A knob on a vacuum pump sets how much room air is let in against condensation: off, weak or strong. This disc under the knob does the metering. Origin: the pivot's axis, seen from outside, with x toward the air port when off.
- Turn on an 8 mm post, in a space 5.1 mm high between the valve body and a washer.
- The port lies at (11, 0). The O-ring round it, 8 mm across, rubs on the disc and must find a smooth face at each setting.
- Off at 0°; about 10 l/min at 120° anticlockwise; about twice that at 240°.
- A sprung 4 mm ball in the body at (-21.5, 0) must click at each setting.
- The knob is held by three M3 screws at (-17, 0) and (13.5, ±10.5), and has to be centred by its 56.4 mm bore.
- Filtered room air, no grease.
- 3,000 pieces a year.

Metering, clicking and carrying the knob all fall to one flat disc, 56 across and 5 thick. That leaves 0.1 of play under the washer and 0.2 round the edge inside the knob.

Two orifices lie at radius 11, at -120° and +120°, so each comes over the port at its setting, and plain brass covers it when off. They are 1.0 and 1.4 wide: (1.4 / 1.0)² = 1.96, twice the area. At roughly 12 l/min for each mm², that gives about 9 and 18 l/min, still to be tested.

The O-ring wipes the band from radius 7 to 15. The screw threads begin at 15.5, so they never cut it. Three dimples at radius 21.5 are 3 wide and 1.5 deep. The 4 mm ball sinks 0.7 and rests on the rim, not on the bottom.

The disc is turned and drilled from brass C360, which cuts cleanly in a 1 mm hole five times as deep as it is wide.

The part in build123d (millimetres):

```python
"""Ballast disc."""

from math import cos, radians, sin, tan
from build123d import *

BALLAST_OFF = 11
POST_D = 8
DISC_D = 56
DISC_T = 5
DETENT_R = 21.5
DIMPLE_D = 3
DIMPLE_H = 1.5
ORIFICES = {120: 1.0, 240: 1.4}  # knob angle: bore
KNOB_SCREWS = [(-17, 0), (13.5, 10.5), (13.5, -10.5)]


def polar(r, angle):
    return r * cos(radians(angle)), r * sin(radians(angle))


def ring_of(r, count, start=0):
    return [polar(r, start + 360 * i / count) for i in range(count)]


def slope(angle):
    return tan(radians(angle))


def outline(points):
    """A face from corners (x, y) or (x, y, radius)."""
    face = Face(Wire.make_polygon([p[:2] for p in points]))
    for x, y, r in (p for p in points if len(p) > 2):
        face = face.fillet_2d(r, [face.vertices().sort_by_distance((x, y, 0))[0]])
    return face if face.normal_at().Z > 0 else -face


def spin(points, plane=Plane.XZ, mode=Mode.ADD):
    """Revolves a profile of (radius, length) about the plane's upright axis."""
    revolve(plane * outline(points), Axis(plane.origin, plane.y_dir), mode=mode)


def holes(places, along, d, depth, point=False):
    profile = [(0, 0), (d / 2, 0), (d / 2, depth), (0, depth + point * d / 2 * slope(20))]
    tool = Solid.revolve(Plane.XZ * outline(profile), 360, Axis.Z)
    add([Plane(p, z_dir=along) * tool for p in places], mode=Mode.SUBTRACT)


def at_z(places, z):
    return [(x, y, z) for x, y in places]


UP = (0, 0, 1)


def tube(outside, bore, length, places=(), d=0):
    with BuildPart() as part:
        spin([(bore / 2, 0), (outside / 2, 0), (outside / 2, length), (bore / 2, length)])
        if places:
            holes(at_z(places, 0), UP, d, length)
    return part.part


with BuildPart() as part:
    add(tube(DISC_D, POST_D + 0.1, DISC_T, KNOB_SCREWS, 3))
    holes(at_z(ring_of(DETENT_R, 3, 180), 0), UP, DIMPLE_D, DIMPLE_H, point=True)
    for angle, d in ORIFICES.items():
        holes([(*polar(BALLAST_OFF, -angle), 0)], UP, d, DISC_T)

result = part.part
```
